Each side of a welding robot's forearm has a belt drive that needs a lid: two a robot, 800 a year. Hire customers knock the arm against fixtures, and there is dust, spatter and splashing (IP54). The lid comes off to change a belt.

Take the wrist's bend axis as origin, x toward the elbow. The forearm's flat face is 80 mm high and runs from x −40, where its end is a half circle of 40 mm radius, to x 258, where the corners have a 26 mm radius. M4 threads lie at x 36, 86, 145 and 197, y ±33.

The belt's recess in that face is 71 mm across round the origin and 56 mm high behind, ending at x 242. Pulleys rise to 7.4 mm above the face and a motor's end to 8 mm.

Keep the lid slim, as the arm reaches into corners. There are no loads but knocks and screw force.

The motor's end at 8 mm sets the depth. I mill a pocket of 9 mm, which leaves 1 mm of air, under a 2 mm roof, so the cover is 11 mm thick. It follows the face's outline, 298 × 80 mm, and the pocket follows the belt's recess.

A bent sheet lid would dent onto the belt. 6061 milled from the solid gives a stiff rim up to 12 mm wide along the sides. The outer edge is rounded 5 mm, so that it slides off a fixture.

So long and thin a cover can't press solid rubber evenly between its screws. It therefore sits metal to metal, and a 2 mm sponge strip lies in a rebate 3 mm wide and 1.3 deep round the edge. The squeeze is then the same everywhere, however hard the screws are tightened. At the round end this leaves 1.5 mm of metal inside the strip.

Eight M4 heads sink into counterbores with 5.5 mm beneath them. The screws stand inside the sponge strip, at y ±33 against its inner edge at ±37, so splash in a counterbore could creep under a bare head, down the hole and across the metal joint into the belt's recess. The 2.75 mm of metal between a hole and the recess is too narrow for a second 3 mm strip. For IP54 each screw therefore goes in with a non-hardening sealing compound under its head, renewed at every belt change. The cover is tumbled and painted.

The part in build123d (millimetres):

```python
"""Side cover. The wrist's bend axis, the brief's origin, lies here at x = -750; the forearm's flat face is z = 0, and the cover rises from it toward +z."""

import math
from typing import NamedTuple
from build123d import *

X = Vector(1, 0, 0)
Y = Vector(0, 1, 0)
Z = Vector(0, 0, 1)
METRIC = {3: (0.5, 3.4, 6.2, 5.5, 5.7, 1.65, 2.5), 4: (0.7, 4.5, 7.6, 7, 7.6, 2.2, 3), 5: (0.8, 5.5, 9.5, 8.5, 9.5, 2.75, 4),
          6: (1, 6.6, 11, 10, 10.5, 3.3, 5), 8: (1.25, 9, 14.5, 13, 14, 4.4, 6), 10: (1.5, 11, 17.5, 16, 17.5, 5.5, 8)}


def on(at, way):
    """The plane through a point that looks along way."""
    return Plane(at, X if abs(Vector(way).X) < 0.9 else Y, way)


class Bolts(NamedTuple):
    """A set of screws. The spots lie on the joint face, way points to the heads, and grip is what the heads clamp."""
    size: int
    length: float
    grip: float
    way: Vector
    spots: list
    kind: str = "ISO4762"

    pitch = property(lambda s: METRIC[s.size][0])
    core = property(lambda s: round(s.size - s.pitch + 0.01, 1))
    thread = property(lambda s: round(s.length - s.grip + 1.5 * s.pitch + 0.1, 1))
    drilled = property(lambda s: round(s.thread + 1.6 * s.pitch, 1))
    heads = property(lambda s: [Vector(p) + s.way * s.grip for p in s.spots])

    def moved(self, place):
        there = lambda p: (place * Pos(p)).position
        return self._replace(way=there(self.way) - place.position, spots=[there(p) for p in self.spots])


FORE_L = 750
SPONGE_SQUEEZED = 1.3
FORK_R = 40
FORK_BACK = -492
FORK = [(-FORE_L, 0, FORK_R), (FORK_BACK - 26, -14, 26), (FORK_BACK - 26, 14, 26)]
BELT_ROOM = [(-FORE_L, 0, 35.5), (-FORE_L + 25, -34, -6), (FORK_BACK - 26, -18, 10), (FORK_BACK - 26, 18, 10), (-FORE_L + 25, 34, -6)]
COVER_H, COVER_DEPTH, COVER_EDGE, COVER_SEAL = 11, 9, 5, 3  # a cover sits on the metal; its sponge seal lies in a rebate of this width
COVER_BOLTS = Bolts(4, 12, 5.5, Z, [Vector(x, y, 0) for x in (-714, -664, -605, -553) for y in (-33, 33)])  # inside the sponge seal, so sealing compound goes under their heads


def belted(wheels, inset=0.0):
    """The face inside a band that runs anticlockwise round circles (x, y, radius); a negative radius is a hollow corner."""
    wheels = [(Vector(x, y), r - inset) for x, y, r in wheels]
    pairs = list(zip(wheels, wheels[1:] + wheels[:1]))
    heads = [math.atan2((b - a).Y, (b - a).X) + math.asin(max(-1, min(1, (r - s) / (b - a).length))) for (a, r), (b, s) in pairs]
    touch = lambda c, r, head: c + Vector(math.sin(head), -math.cos(head)) * r
    edges = []
    for k, ((a, r), (b, s)) in enumerate(pairs):
        if r:
            sweep = (heads[k] - heads[k - 1]) % math.tau if r > 0 else -((heads[k - 1] - heads[k]) % math.tau)
            edges.append(Edge.make_three_point_arc(*(touch(a, r, heads[k - 1] + sweep * t) for t in (0, 0.5, 1))))
        if (touch(a, r, heads[k]) - touch(b, s, heads[k])).length > 1e-5:
            edges.append(Edge.make_line(touch(a, r, heads[k]), touch(b, s, heads[k])))
    return Face(Wire(edges))


def outline(corners):
    """The face inside corners (x, y) or (x, y, radius)."""
    points = [Vector(c[0], c[1]) for c in corners]
    if sum(a.cross(b).Z for a, b in zip(points, points[1:] + points[:1])) < 0:
        return outline(corners[::-1])
    wheels = []
    for k, (p, c) in enumerate(zip(points, corners)):
        u, v = (points[k - 1] - p).normalized(), (points[(k + 1) % len(points)] - p).normalized()
        if len(c) > 2 and c[2]:
            p = p + (u + v).normalized() * (c[2] / math.sin(math.acos(u.dot(v)) / 2))
        wheels.append((p.X, p.Y, math.copysign(c[2], v.cross(u).Z) if len(c) > 2 else 0))
    return belted(wheels)


def prism(face, plane, a, b, mode=Mode.ADD):
    """Extrudes a face from a to b above a plane."""
    extrude(plane.offset(a) * face, b - a, dir=plane.z_dir, mode=mode)


def solid_of(skin):
    """Closes a skin of (radius, height) corners to the axis."""
    return [(0, skin[0][1]), *skin, (0, skin[-1][1])]


def sunk(*holes):
    """Cuts round holes, each a profile of (radius, height along way), its spots and its way."""
    add([on(p, way) * Solid.revolve(Plane.XZ * outline(profile), 360, Axis.Z) for profile, spots, way in holes for p in spots], mode=Mode.SUBTRACT)


def cleared(*sets, sunk_by=0, below=0):
    """Clearance holes in the clamped piece, countersunk or with a counterbore above the head's seat."""
    holes = []
    for b in sets:
        r, c = METRIC[b.size][1] / 2, METRIC[b.size][2] / 2
        if b.kind == "ISO10642":
            top = [(r, b.grip - 1.12 * b.size + r), (1.12 * b.size, b.grip), (1.12 * b.size, b.grip + 2)]
        else:
            top = [(r, b.grip), (c, b.grip), (c, b.grip + sunk_by)] if sunk_by else [(r, b.grip + 0.01)]
        holes.append((solid_of([(r, -below), *top]), b.spots, b.way))
    sunk(*holes)


with BuildPart() as cover:
    prism(belted(FORK), Plane.XY, 0, COVER_H)
    fillet(cover.edges().group_by(Axis.Z)[-1], COVER_EDGE)
    prism(belted(BELT_ROOM), Plane.XY, 0, COVER_DEPTH, Mode.SUBTRACT)
    prism(belted(FORK, -1) - belted(FORK, COVER_SEAL), Plane.XY, 0, SPONGE_SQUEEZED, Mode.SUBTRACT)
    cleared(COVER_BOLTS, sunk_by=8)

result = cover.part
```
